The forearm of a washed-down robot arm, pointing down from the elbow axis, which is the datum.

Its top joins a turned cone 177 mm down: 94 mm spigot, 7.3 mm long, six M4 on 82 mm, one 4 mm pin. Through it hangs the roll drive, 72 mm across and then narrower, to 226 mm down.

The wrist's axis is 500 mm down and level. Its drive seats 53 mm to one side: 90 mm flange, twelve M3 on 84 mm. The wrist, 120 mm across, begins 65 mm out. A face seal closes the 2 mm gap before it, and sits on a step in the forearm's end, 113 mm in diameter and 2 mm deep. The drive's plugs reach 35 mm past the forearm's axis on the other side, where the lower arm passes 130 mm away.

Nine lines, a 20 mm bundle, run down inside. They need a slack fold to take up ±180° of roll, one clip and two earth points, all within reach of a fitter. Bending is about 100 N m at the top. 300 a year.

The load hardly matters. At the top, 100 N m on a 104 mm tube with 4.5 mm wall is about 3 MPa. Weight and access shape the part.

A cored sand casting in A356, nickel plated, gives a tube that tapers downward and ends in a hub across it. The hub swells to 120 mm at the wrist and finishes in a half ball of 54 mm radius on the other side. That ball is cut off on a slant for a cap, so the hub's rear opening lies straight behind the drive's plugs.

The fold of lines needs its own opening. A flat on the side carries an 80 × 32 mm window from 227 to 307 mm down, just under the roll drive. Countersunk holes beside it take the studs for clip and earth lugs, and the window's cover hides their heads.

At the top, a thick ring holds the 94 mm socket and the M4 threads, with a 75 mm throat for the drive. Beyond its 6 mm deep pilot, the wrist drive's seat is opened out to 106 mm to save weight.

CAD program (CadQuery, mm):

```python
"""Forearm."""

import math
import cadquery as cq

FOREARM = 500
LEAD_IN = 0.5
PITCH = {2: 0.4, 3: 0.5, 4: 0.7, 5: 0.8, 6: 1, 8: 1.25}
SUNK = {3: (6.72, 6.9, 3.6), 4: (8.96, 9.2, 4.8)}  # ISO 10642: head, its seat and its hole
THIN_WALL = 4.5
PAST = 3
SEAL_WIDTH = 3.5
SEAL_STEP = 2
MARK_D, MARK_DEPTH, MARK_LENGTH = 3, 0.5, 8  # a flute on each side of a seal: in line, the axis is at zero
COVER_SCREW, COVER_THREAD = 4, 8.2

BRIM = 5
GEAR_SCREWS = 12
SEAT_PILOT = 6
LINK_DOWEL = (4, 8)  # diameter and length of the pin that clocks the cone on the forearm

# The output end of the drive
GEAR_OD, GEAR_PCD, GEAR_SCREW = 90, 84, 3
GEAR_FLANGE, GEAR_BEARING, GEAR_LENGTH = 3, 16.5, 30
GEAR_THREAD = GEAR_LENGTH - (GEAR_FLANGE + BRIM + GEAR_BEARING) + 2 * PITCH[GEAR_SCREW]
GEAR_THROAT = GEAR_PCD - 3 * GEAR_SCREW
GEAR_LEDGE = 3 * GEAR_SCREW + 3


def frame(x, z, tilt):
    """A place in a link's middle plane, its z tilted toward +x."""
    return cq.Location((x, 0, z), (0, 1, 0), tilt)


SEAT_5 = 53
AXIS_5 = frame(SEAT_5, -FOREARM, 90)
JOINT_RADIUS = 60
JOINT_DEPTH = 10  # of the seat under the housing's end face
JOINT_ROOM = 106  # to which both links are bored out round the drive, where weight counts most
FOUR = (45, 135, 225, 315)
CAP_X, CAP_BALL, CAP_HEIGHT = -13, 54, 24
CAP_INSET = 6  # of its screws
CAP_AT = frame(CAP_X, -FOREARM, -104) * cq.Location((0, 0, CAP_HEIGHT))
CAP_SCREW_R = round(math.sqrt(CAP_BALL ** 2 - CAP_HEIGHT ** 2) - CAP_INSET)
RIM_DEPTH, BOSS_D, BOSS_LENGTH = 12, 12, 14
FOREARM_TOP, FOREARM_RADII = -177, (37, 52)
LID_AT = frame(-34, -267, -90)
LID_LENGTH = 94
LID_SCREWS = [(x, y) for x in (-33, 33) for y in (-23, 23)]
LID_WINDOW = (80, 32, 10)
CONE_SPIGOT = (94, 7)
CONE_PCD = 82
CONE_THREAD = 9.5
FOREARM_THROAT = 75
PIN_DEPTH = 6
HARNESS_SCREW = 4
LID_CLIP, LID_EARTHS = (-18, 21.5), {"in": (20, -21.5), "out": (-14, -21.5)}  # studs beside the forearm's window, under the cover's gasket


def polar(radius, angle):
    return radius * math.cos(math.radians(angle)), radius * math.sin(math.radians(angle))


def circle_of(pcd, count, start=None):
    """A bolt circle; without a start, it straddles the x axis."""
    return [polar(pcd / 2, (180 / count if start is None else start) + 360 * k / count) for k in range(count)]


CAP_SPOTS = [polar(CAP_SCREW_R, a) for a in FOUR]
CONE_SPOTS = circle_of(CONE_PCD, 6, 0)
CONE_DOWEL = (0, 41.5)


def turned(profile, at=cq.Location()):
    """A closed (r, z) outline, turned about z."""
    return cq.Workplane("XZ").polyline(profile).close().revolve(360, (0, 0, 0), (0, 1, 0)).val().moved(at)


def blend(first, second, radius):
    """Two bodies joined, with a fillet where they meet."""
    def on_both(edge):
        if edge.Length() < 0.01:
            return False
        middle = cq.Vertex.makeVertex(*edge.positionAt(0.5).toTuple())
        return all(body.Shells()[0].distance(middle) < 0.01 for body in (first, second))

    return cq.Workplane(obj=first).union(second).edges().filter(on_both).fillet(radius)


def slab(size, z0, z1, at=cq.Location()):
    """A rounded rectangle (length, width, corner) between two heights."""
    length, width, corner = size
    body = cq.Workplane(origin=(0, 0, z0)).rect(length, width).extrude(z1 - z0).edges("|Z").fillet(corner)
    return body.val().moved(at)


def drill(at, spots, d, depth):
    return cq.Workplane(cq.Plane(at)).pushPoints(spots).circle(d / 2).extrude(-depth)


def tap(at, spots, d, depth):
    """Blind threads, drilled two pitches deeper."""
    return drill(at, spots, d, depth).union(drill(at, spots, d - PITCH[d], depth + 2 * PITCH[d]))


def ream(at, spots, d, depth):
    """Blind holes for pins, drilled a little deeper."""
    return drill(at, spots, d, depth).union(drill(at, spots, d - 0.2, depth + 1))


def seat_ledge():
    """The ring of metal on which a drive is screwed down."""
    ledge = (
        cq.Workplane(origin=(0, 0, -GEAR_LEDGE))
        .circle(JOINT_RADIUS + 30)
        .circle(GEAR_THROAT / 2)
        .extrude(GEAR_LEDGE + JOINT_DEPTH + 9)
        .faces("<Z")
        .edges(cq.selectors.RadiusNthSelector(0))
        .fillet(3)
    )
    return ledge.val().moved(AXIS_5)


def cap_bosses():
    r, corner = BOSS_D / 2, 4
    boss = (
        cq.Workplane("XZ")
        .moveTo(0, -BOSS_LENGTH)
        .lineTo(r - corner, -BOSS_LENGTH)
        .tangentArcPoint((r, corner - BOSS_LENGTH), relative=False)
        .lineTo(r, 9)
        .lineTo(0, 9)
        .close()
        .revolve(360, (0, 0, 0), (0, 1, 0))
        .val()
    )
    web = slab((14, BOSS_D - 3, 2), 2 - BOSS_LENGTH, 8, cq.Location((7, 0, 0)))
    places = [CAP_AT * cq.Location((0, 0, 0), (0, 0, 1), a) * cq.Location((CAP_SCREW_R, 0, 0)) for a in FOUR]
    return [shape.moved(place) for place in places for shape in (boss, web)]


def hub(collar, swell, end, wall):
    """A hub along x, from its half ball to the face at x = end; it swells to the collar between the two x of swell."""
    r, length = CAP_BALL - wall, end - CAP_X
    outline = cq.Workplane("XZ").moveTo(0, length)
    if wall:
        outline = outline.lineTo(r, length)
    else:
        z0, z1 = (x - CAP_X for x in swell)
        slope = math.atan2(collar - r, z1 - z0)
        setback = 24 * math.tan(slope / 2)  # of the roundings, from the corners of the swell
        dr, dz = setback * math.sin(slope), setback * math.cos(slope)
        outline = (
            outline.lineTo(collar, length)
            .lineTo(collar, z1 + setback)
            .tangentArcPoint((collar - dr, z1 - dz), relative=False)
            .lineTo(r + dr, z0 + dz)
            .tangentArcPoint((r, z0 - setback), relative=False)
        )
    body = (
        outline.lineTo(r, 0)
        .threePointArc(polar(r, -45), (0, -r))
        .close()
        .revolve(360, (0, 0, 0), (0, 1, 0))
    )
    return body.val().moved(frame(CAP_X, -FOREARM, 90))


def forearm_skin(stock=0, wall=0):
    end = hub(JOINT_RADIUS, (32, 46), SEAT_5 + JOINT_DEPTH + stock, wall)
    low, high = (r - wall for r in FOREARM_RADII)
    high += stock * (high - low) / (FOREARM + FOREARM_TOP)
    tube = turned([(0, -FOREARM), (low, -FOREARM), (high, FOREARM_TOP + stock), (0, FOREARM_TOP + stock)])
    cap = cq.Workplane(origin=(0, 0, stock)).box(120, 120, 60, centered=(True, True, False))
    return blend(end, tube, 12 + wall).cut(cap.val().moved(CAP_AT))


def forearm_room():
    throat, ledge = FOREARM_THROAT / 2, FOREARM_TOP - CONE_SPIGOT[1] - 14
    metal = [
        seat_ledge(),
        turned([(throat, ledge), (throat + 20, ledge - 20), (throat + 20, FOREARM_TOP + 9), (throat, FOREARM_TOP + 9)]),
        *cap_bosses(),
        slab((LID_LENGTH + 2 * THIN_WALL, 110, 1), -THIN_WALL, 30, LID_AT),
    ]
    for x, y in LID_SCREWS:
        metal.append(slab((BOSS_D, 36, 5), -RIM_DEPTH, 0, LID_AT * cq.Location((x, y + math.copysign(12, y), 0))))
    room = forearm_skin(PAST, THIN_WALL)
    for shape in metal:
        room = room.cut(shape)
    return max(room.solids().vals(), key=lambda s: s.Volume())


arm = forearm_skin().cut(forearm_room())

# drive seat
r = GEAR_OD / 2
arm = (
    arm.cut(turned([(0, SEAT_PILOT), (JOINT_ROOM / 2, SEAT_PILOT), (JOINT_ROOM / 2, JOINT_DEPTH), (0, JOINT_DEPTH)], AXIS_5))
    .cut(turned([(0, 0), (r, 0), (r, SEAT_PILOT - LEAD_IN), (r + LEAD_IN, SEAT_PILOT), (0, SEAT_PILOT)], AXIS_5))
    .cut(tap(AXIS_5, circle_of(GEAR_PCD, GEAR_SCREWS), GEAR_SCREW, GEAR_THREAD))
)

# seal step and its zero mark
mark_spot = (JOINT_RADIUS + MARK_D / 2 - MARK_DEPTH, 0)
inner, outer = JOINT_RADIUS - SEAL_WIDTH, JOINT_RADIUS + 3
low, high = JOINT_DEPTH - SEAL_STEP, JOINT_DEPTH + 1
arm = (
    arm.cut(drill(AXIS_5 * cq.Location((0, 0, JOINT_DEPTH)), [mark_spot], MARK_D, SEAL_STEP + MARK_LENGTH))
    .cut(turned([(inner, low), (outer, low), (outer, high), (inner, high)], AXIS_5))
)

# seat of the cone
r, floor = CONE_SPIGOT[0] / 2, FOREARM_TOP - CONE_SPIGOT[1]
cone_at = cq.Location((0, 0, floor))
arm = (
    arm.cut(turned([(0, floor), (r, floor), (r, FOREARM_TOP - LEAD_IN), (r + LEAD_IN, FOREARM_TOP), (0, FOREARM_TOP)]))
    .cut(tap(cone_at, CONE_SPOTS, COVER_SCREW, CONE_THREAD))
    .cut(ream(cone_at, [CONE_DOWEL], LINK_DOWEL[0], PIN_DEPTH))
)

# cap and lid
arm = (
    arm.cut(tap(CAP_AT, CAP_SPOTS, COVER_SCREW, COVER_THREAD))
    .cut(slab((LID_LENGTH, 110, 1), 0, 30, LID_AT))
    .cut(slab(LID_WINDOW, -6, 0, LID_AT))
    .cut(tap(LID_AT, LID_SCREWS, COVER_SCREW, COVER_THREAD))
    .copyWorkplane(cq.Workplane(cq.Plane(LID_AT)))
    .pushPoints([LID_CLIP, *LID_EARTHS.values()])
    .cskHole(SUNK[HARNESS_SCREW][2], SUNK[HARNESS_SCREW][1], 90, depth=THIN_WALL)
)

result = arm
```
